- The visible cover on top of a small toy quadcopter. It shows a child which end is the nose, and lets a nose light shine forward.
- Datum: craft centre at floor level, z up, nose toward -y.
- It sits on a flat deck, top at z 16.3 and 1 mm thick, with 1.6 mm holes at (±2.6, 7.4) and (0, -10.5).
- At the nose the deck ends in a bevel 1 mm wide and 1.3 mm high, above an upright wall at y -13.6.
- The light leaves that wall at x 0, through a notch 3.4 mm wide, z 11.5 to 12.7.
- Propellers, 35 mm across, turn at (±20, ±20) above z 19.
- It must stay on in a 1 m drop, and be light.
- Indoor use, 300,000 a year.

A shape that points forward tells nose from tail, so the canopy runs from a small spoiler at the rear to a tongue that wraps down over the nose. ABS suits it: it takes a polished surface from the mould, and its studs can be melted over.

The hood is 1.1 mm thick and the cheeks 1.3 mm. The rails top out at z 18, under the blades. Between them a scoop runs down to a window, 3.4 mm wide at the back, z 11.7 to 13.6, in front of the light. The window's room is open from below, so the core can shut against the cavity and form it without a slide.

Three 1.4 mm studs pass through the deck. They are moulded straight, then heat-staked into heads 2.8 mm across, which can't pull back through the 1.6 mm holes. The front stud stands in a solid wall behind the scoop.

The model, in CadQuery:

```python
"""Canopy."""

import math
import cadquery as cq

MOTOR_PITCH = 40
ARM = MOTOR_PITCH / math.sqrt(2)
DRAFT, SHUT_DRAFT = 1, 3  # on walls, and where steel shuts on steel
PLAY = 0.1  # a side, between mouldings that clip together
BODY_HALF = 13.6
UPPER_WALL, DECK, BEVEL_W, BEVEL_H = 1, 16.3, 1, 1.3
CANOPY_WALL, CHEEK_WALL, TONGUE_Z, CANOPY_TOP, HOOD_ROUND = 1.1, 1.3, 10.85, 18.3, 0.7
HOOD = [(10.6, 17.2), (6, 17.55), (0, 17.8), (-6, 17.8), (-11, 17.45), (-14.8, 16.5), (-16.5, 14.9), (-17.1, 13), (-17.5, TONGUE_Z)]
HOOD_INSIDE = [(4, 16.55), (0, 16.7), (-6, 16.7), (-11, 16.4), (-14.2, 15.55), (-15.5, 14.3), (-16, 12.8), (-16.5, TONGUE_Z)]
RAIL_TOP = [(3, 17.75), (0, 17.9), (-6, 18), (-11, 17.7), (-14.9, 16.75), (-16.7, 15), (-17.3, 13), (-17.75, TONGUE_Z)]
SCOOP = [(-9, 17.8), (-11.5, 17.35), (-13.6, 16.7), (-14.7, 15.2), (-14.9, 13.6)]
PLAN_Y = [10.6, 7.3, 2, -3, -8.5, -13.7, -16.2, -18.2]
PLAN_X = {TONGUE_Z: [4.6, 6.5, 7.7, 8, 7.6, 6.4, 4.3, 2.7], DECK: [4.4, 6.3, 7.5, 7.8, 7.3, 5.7, 4.1, 2.6], CANOPY_TOP: [3.9, 5.6, 6.6, 6.7, 6, 4.7, 3.8, 2.5]}
RAIL_INNER = [(4, 3), (3.5, -6.4), (2.6, -12.9), (1.95, -16), (1.3, -18.2)]
RAIL_OUTER = [(5.2, 3), (5.05, -6), (4.35, -13), (3.7, -16), (2.7, -18.2)]
SPOILER_W, SPOILER_FROM, SPOILER_TO, SPOILER_TOP = 8.6, 9.7, 12.6, 17.45
WINDOW_W, WINDOW_SILL, WINDOW_HEAD, WINDOW_ROUND, SILL_BACK = 3.4, 11.7, 13.6, 0.5, -16.2  # in the tongue
TIP_W, TIP_T, TIP_ROUND = 5.9, 1.1, 0.55  # the tongue's end, below the cheeks
CANOPY_STUDS, STUD_D, STUD_HOLE_D = [(-2.6, 7.4), (2.6, 7.4), (0, -10.5)], 1.4, 1.6  # heat-staked under the deck
STAKE_D, STAKE_CROWN_D, STAKE_H = 2.8, 1.7, 0.8


def lean(height, angle=DRAFT):
    return height * math.tan(math.radians(angle))


def turned(profile):
    """A solid of revolution about z from (radius, z), bottom to top."""
    outline = [(0, profile[0][1]), *profile, (0, profile[-1][1])]
    return cq.Workplane("XZ").polyline(outline).close().revolve(360, (0, 0, 0), (0, 1, 0))


def slab(outline, half):
    """A side outline, extruded to both sides."""
    return cq.Workplane("YZ").polyline(outline).close().extrude(half, both=True)


def half_plan(points, z):
    """A wire symmetric about x = 0, whose right side is a spline through the points."""
    left = [(-x, y) for x, y in reversed(points)]
    return (
        cq.Workplane("XY", origin=(0, 0, z))
        .spline(points)
        .lineTo(*left[0])
        .spline(left[1:], includeCurrent=True)
        .close()
        .val()
    )


def canopy_plan(z, inset=0):
    return half_plan([(x - inset, y) for x, y in zip(PLAN_X[z], PLAN_Y)], z)


def ruled_loft(wires):
    return cq.Workplane(obj=cq.Solid.makeLoft(wires, True))


def under(profile, *corners):
    """A block across the canopy, bounded by a curved side profile and straight lines through the corners."""
    return (
        cq.Workplane("YZ")
        .spline(profile)
        .polyline(corners, includeCurrent=True)
        .close()
        .extrude(BODY_HALF, both=True)
    )


def strip(points, wider=0, taper=0, bottom=TONGUE_Z - 1):
    """An upright block on a half plan; with taper it widens upward."""
    return ruled_loft([
        half_plan([(x + wider + lean(z - DECK, taper), y) for x, y in points], z)
        for z in (bottom, CANOPY_TOP + 1)
    ])


def nose_step():
    """Side outline of the corner of the shells that the canopy wraps round."""
    face = -BODY_HALF - PLAY
    return [(face - lean(DECK - BEVEL_H - TONGUE_Z, SHUT_DRAFT), TONGUE_Z), (face, DECK - BEVEL_H), (face + BEVEL_W, DECK)]


def canopy_room():
    """All that is hollow under the canopy."""
    room = ruled_loft([canopy_plan(z, CHEEK_WALL) for z in PLAN_X])
    room = room.intersect(under(HOOD_INSIDE, (HOOD_INSIDE[0][0], TONGUE_Z)))
    # the wall behind the scoop, which carries the front stud
    back = CANOPY_STUDS[-1][1] + STUD_HOLE_D / 2 + PLAY
    wall = strip(RAIL_INNER, CANOPY_WALL, DRAFT).intersect(
        slab([(PLAN_Y[-1], TONGUE_Z), (back, TONGUE_Z), (back, CANOPY_TOP), (PLAN_Y[-1], CANOPY_TOP)], BODY_HALF)
    )
    room = room.cut(wall).union(slab([*nose_step(), (ARM, DECK), (ARM, TONGUE_Z)], BODY_HALF))
    # The window for the nose light, open from below
    window = slab([(SILL_BACK, TONGUE_Z), (SILL_BACK + 0.2, WINDOW_HEAD), (-BODY_HALF, WINDOW_HEAD), (-BODY_HALF, TONGUE_Z)], WINDOW_W / 2)
    return room.union(window)


def between_rails():
    """The strip between the rails, down to the window's sill."""
    return (
        strip(RAIL_INNER, 0, DRAFT, bottom=WINDOW_SILL)
        .faces("<Z")
        .edges()
        .filter(lambda e: abs(e.Center().x) > 1)
        .fillet(WINDOW_ROUND)
    )


def canopy_skin():
    gap = between_rails()
    rails = strip(RAIL_OUTER, 0, -DRAFT).intersect(under(RAIL_TOP, (RAIL_TOP[0][0], TONGUE_Z)))
    canopy = (
        ruled_loft([canopy_plan(z) for z in PLAN_X])
        .intersect(under(HOOD, (HOOD[0][0], TONGUE_Z)))
        .faces("%EXTRUSION")
        .edges()
        .filter(lambda e: abs(e.Center().x) > 3)
        .fillet(HOOD_ROUND)
    )
    canopy = canopy.union(rails.cut(gap))
    # the scoop
    scoop = gap.intersect(
        under(SCOOP, (SCOOP[-1][0] - 0.1, TONGUE_Z), (-ARM, TONGUE_Z), (-ARM, CANOPY_TOP), (SCOOP[0][0], CANOPY_TOP))
    )
    canopy = canopy.cut(scoop).cut(canopy_room())
    tip_h = TIP_ROUND + 0.05
    tip = (
        cq.Workplane("XZ", origin=(0, RAIL_TOP[-1][0], TONGUE_Z - tip_h / 2))
        .rect(TIP_W, tip_h)
        .extrude(-TIP_T)
        .edges("|Y and <Z")
        .fillet(TIP_ROUND)
    )
    spoiler = (
        cq.Workplane("XY", origin=(0, (SPOILER_FROM + SPOILER_TO) / 2, DECK))
        .placeSketch(cq.Sketch().rect(SPOILER_W, SPOILER_TO - SPOILER_FROM).vertices().fillet(0.4))
        .extrude(SPOILER_TOP - DECK, taper=2 * DRAFT)
    )
    return canopy.union(tip).union(spoiler)


underside = DECK - UPPER_WALL
stud = turned([(STAKE_CROWN_D / 2, underside - STAKE_H), (STAKE_D / 2, underside), (STUD_D / 2, underside), (STUD_D / 2, DECK)])
canopy = canopy_skin()
for x, y in CANOPY_STUDS:
    canopy = canopy.union(stud.translate((x, y, 0)))

result = canopy
```
